Close the front of a hob's gas valve, guide its stem, and give the knob its lock and its stops. 16,000 a year.

z = 0 is the valve body's front face, toward the cook; at off, y points up along the stem's pin.
- Body: M3 threads at x = ±15.5.
- Inside: a 13.6 mm plug ending at z = 7, and a stem with an 11 mm head ending at z = 8.5 and a 7.9 mm shaft.
- Pin: 3 mm thick, reaching radius 9.8, at z = 5.5 at rest. A spring of 12 N pushes it forward; the cook can push it 3 mm back.
- At off the pin must be locked until it has been pushed 2 mm. It then turns anticlockwise, 225° at most. At either end, 3 N m must be held.
- A switch seats at z = 11 round a nose, with a 13.2 mm bore up to z = 18. Its prongs, 9.2 mm apart, pass one screw lug.

Lock, track and stops are all hollows seen from behind, so one zinc die casting forms them in a single pull. At 16,000 a year the die pays. After tumbling, only the 8 mm stem bore is drilled.

The pin rests in a notch 3.7 mm wide that is 2 mm deeper than the track beside it; that depth is the push needed to unlock. The track has a radius of 10.5 mm and ends at 0 and 225 degrees.

At a stop, the pin bears over about 2.5 mm of its length, near radius 8.5: 3,000 / 8.5 = 350 N, and 350 / (3 x 2.5) = 47 MPa on the zinc. The dome outside the track is 24 mm across, which leaves 1.5 mm of wall.

Two screws 31 mm apart pass the torque to the body, under 100 N each. Their lugs are 7.6 mm wide, so the switch's prongs pass. The dome's top is the switch's seat, and a 13 mm nose centres it.

The part in OpenSCAD (millimetres):

```openscad
/* Valve cap. The pin locks in a notch at off, and runs in a track whose ends stop it at off and low. */

$fn = 96;

SMALL_CLEAR = 3.4;
CAP_SCREW = 15.5;
PLUG_D = 13.6;
LOW = 225;
NOTCH = 2;
STEM_BORE = 8;
STEM_HEAD_Z = 8.5;
PIN_D = 3;
PIN_Z = 5.5;
PIN_REACH = 9.8;
NOTCH_W = 3.7;
DOME_D = 24;
DOME_H = 11;
DOME_FLANGE = 4;
CAP_EAR_W = 7.6;
NOSE_D = 13;
NOSE_TOP = 17;
TAPER = 2;
eps = 0.01;

reach = PIN_REACH + 0.7;
roof = PIN_Z + PIN_D / 2;
track_h = roof - NOTCH;

// A half width or radius, drawn in by the taper at height z.
function drafted(size, z) = size - z * tan(TAPER);

module dome() {
    rotate_extrude()
        polygon([
            [0, 0], [DOME_D / 2 + 0.3, 0], [DOME_D / 2, roof + 1.5],
            [DOME_D / 2 - 3.5, DOME_H], [NOSE_D / 2, DOME_H],
            [NOSE_D / 2 - 0.1, NOSE_TOP], [0, NOSE_TOP]
        ]);
}

module ears() {
    hull()
        for (x = [-CAP_SCREW, CAP_SCREW])
            translate([x, 0, 0])
                cylinder(h = DOME_FLANGE, r1 = CAP_EAR_W / 2, r2 = drafted(CAP_EAR_W / 2, DOME_FLANGE));
}

module plug() {
    h = STEM_HEAD_Z + 0.6;
    cylinder(h = h, r1 = PLUG_D / 2 + 0.7, r2 = PLUG_D / 2 + 0.35);
    translate([0, 0, -eps])
        cylinder(h = 2 * eps, r = PLUG_D / 2 + 0.7 - eps);
}

// A tapered slot for the pin, from the axis out along +y.
module notch(h) {
    w = drafted(NOTCH_W / 2, -eps);
    l = drafted(reach, -eps);
    translate([0, 0, -eps])
        linear_extrude(height = h + eps, scale = [drafted(NOTCH_W / 2, h) / w, drafted(reach, h) / l])
            translate([-w, 0])
                square([2 * w, l]);
}

// Joins the -x side of a notch to the track, round the wall's corner between them.
module notch_corner() {
    l = drafted(reach, -eps);
    corner_y = sqrt(pow(reach, 2) - pow(NOTCH_W / 2, 2));
    difference() {
        translate([0, 0, -eps])
            linear_extrude(height = track_h + eps, scale = [1, drafted(reach, track_h) / l])
                translate([-NOTCH_W / 2, 0])
                    square([NOTCH_W / 2, l]);
        hull()
            for (y = [corner_y, reach])
                translate([-NOTCH_W / 2, y, 0])
                    cylinder(h = track_h + eps, r1 = 0, r2 = (track_h + eps) * tan(TAPER));
    }
}

module track() {
    rotate(90)
        rotate_extrude(angle = LOW)
            polygon([
                [0, -eps], [drafted(reach, -eps), -eps],
                [drafted(reach, track_h), track_h], [0, track_h]
            ]);
    notch_corner();
    rotate(LOW) {
        notch(track_h);
        mirror([1, 0, 0])
            notch_corner();
    }
}

difference() {
    union() {
        ears();
        dome();
    }
    plug();
    track();
    notch(roof);
    translate([0, 0, -eps])
        cylinder(h = NOSE_TOP + 2 * eps, d = STEM_BORE);
    for (x = [-CAP_SCREW, CAP_SCREW])
        translate([x, 0, -eps])
            cylinder(h = DOME_FLANGE + 2 * eps, d = SMALL_CLEAR);
}
```
